- Fixed half of a clamp that grips eleven cables where they leave a tube on a robot's base axis. The cables below it twist up to 165° each way; above it they must lie still.
- Origin: the base axis, at the height of the clamp's underside.
- Support: a machined pad on the turntable, 35 mm wide and 18 deep, at height 0, centred 39 mm behind the origin. It may be tapped.
- Between the halves: a slit rubber insert, 15 mm long and 38 mm across when free, to be squeezed to 37.
- Other half: a cap in front of the axis, 55 mm wide and 15 thick, with half of the 37 mm hole and two M4 threads 46 mm apart at mid-thickness.
- The turntable's cast motor pad stands 30 mm to the left of the axis.
- The cables are already in place when the clamp is closed.
- 300 yearly.

As the cables are there first, the clamp splits through the axis, and this half stays screwed to the turntable while the cap closes on it. The half hole of 37 mm squeezes the insert by 1 mm, which grips every line without a metal edge on it.

I cut the saddle from 15 mm 6061 plate, the length of the insert. The laser makes the whole outline, so no tool is needed; the screw holes are drilled in a jig.

It is 55 mm wide at the split, which clears the motor pad by 2.5 mm. The M4 screws pass through ears 20 mm deep from behind, with 2.25 mm of metal on each side of their 4.5 mm holes. Behind the ears the body narrows to 35 mm, the pad's width, which leaves the screw heads open to a key. Two M6 screws, 18 mm apart, hold it on the pad, so it can't turn with the twist.

CAD program (build123d, mm):

```python
"""Harness saddle. The fixed half of the clamp that takes every line as it leaves the tube, so that the base's twist ends here and reaches no plug and no loop."""

from collections import namedtuple
from build123d import *

Grommet = namedtuple("Grommet", "hole length bore")
CLEARANCE = {3: 3.4, 4: 4.5, 5: 5.5, 6: 6.6, 8: 9, 10: 11, 12: 13.5, 16: 18}
CLAMP_T = 15
CLAMP_W = 55
CLAMP_SPAN = 46
CLAMP_THREAD = 4
SADDLE_EAR = 20
CLAMP_GRIP = Grommet(37, CLAMP_T, 0)
SADDLE_FOOT, SADDLE_BACK, SADDLE_SPAN, SADDLE_THREAD = (35, 18), 39, 18, 6
ORIGIN = [(0, 0)]


def top(z, x=0, y=0):
    """A face that looks along +z; its own z points out of the metal."""
    return Plane((x, y, z), (1, 0, 0), (0, 0, 1))


SADDLE_SPOTS = [(-SADDLE_SPAN / 2, SADDLE_BACK), (SADDLE_SPAN / 2, SADDLE_BACK)]
CLAMP_SPLIT, CLAMP_SPOTS = Plane((0, 0, CLAMP_T / 2), (-1, 0, 0), (0, 1, 0)), [(-CLAMP_SPAN / 2, 0), (CLAMP_SPAN / 2, 0)]


def outline(points):
    """A closed sketch through (u, v) corners; a third number rounds that corner."""
    with BuildSketch() as sketch:
        with BuildLine():
            Polyline([p[:2] for p in points], close=True)
        make_face()
        for u, v, radius in (p for p in points if len(p) == 3):
            fillet(sketch.vertices().sort_by_distance((u, v, 0))[0], radius)
    face = sketch.face()
    return face if face.normal_at().Z > 0 else -face


def cut(face, places, profile):
    """Takes a turned shape, as (radius, depth) corners, out of the metal at each place on a face."""
    tool = Solid.revolve(Plane.XZ * outline([(r, -depth) for r, depth in profile]), 360, Axis.Z)
    add([face.location * Pos(*place) * tool for place in places], mode=Mode.SUBTRACT)


def drilled(face, places, d, depth, above=0):
    cut(face, places, [(0, -above), (d / 2, -above), (d / 2, depth), (0, depth)])


(wide, long), ear = SADDLE_FOOT, CLAMP_W / 2
half = [(ear, 0), (ear, SADDLE_EAR), (wide / 2, SADDLE_EAR, 1.5), (wide / 2, SADDLE_BACK + long / 2, 6)]
with BuildPart() as saddle:
    extrude(outline(half + [(-x, *rest) for x, *rest in reversed(half)]), CLAMP_T)
    drilled(top(CLAMP_T), ORIGIN, CLAMP_GRIP.hole, CLAMP_T)
    drilled(top(CLAMP_T), SADDLE_SPOTS, CLEARANCE[SADDLE_THREAD], CLAMP_T)
    drilled(CLAMP_SPLIT.offset(SADDLE_EAR), CLAMP_SPOTS, CLEARANCE[CLAMP_THREAD], SADDLE_EAR)

result = saddle.part
```
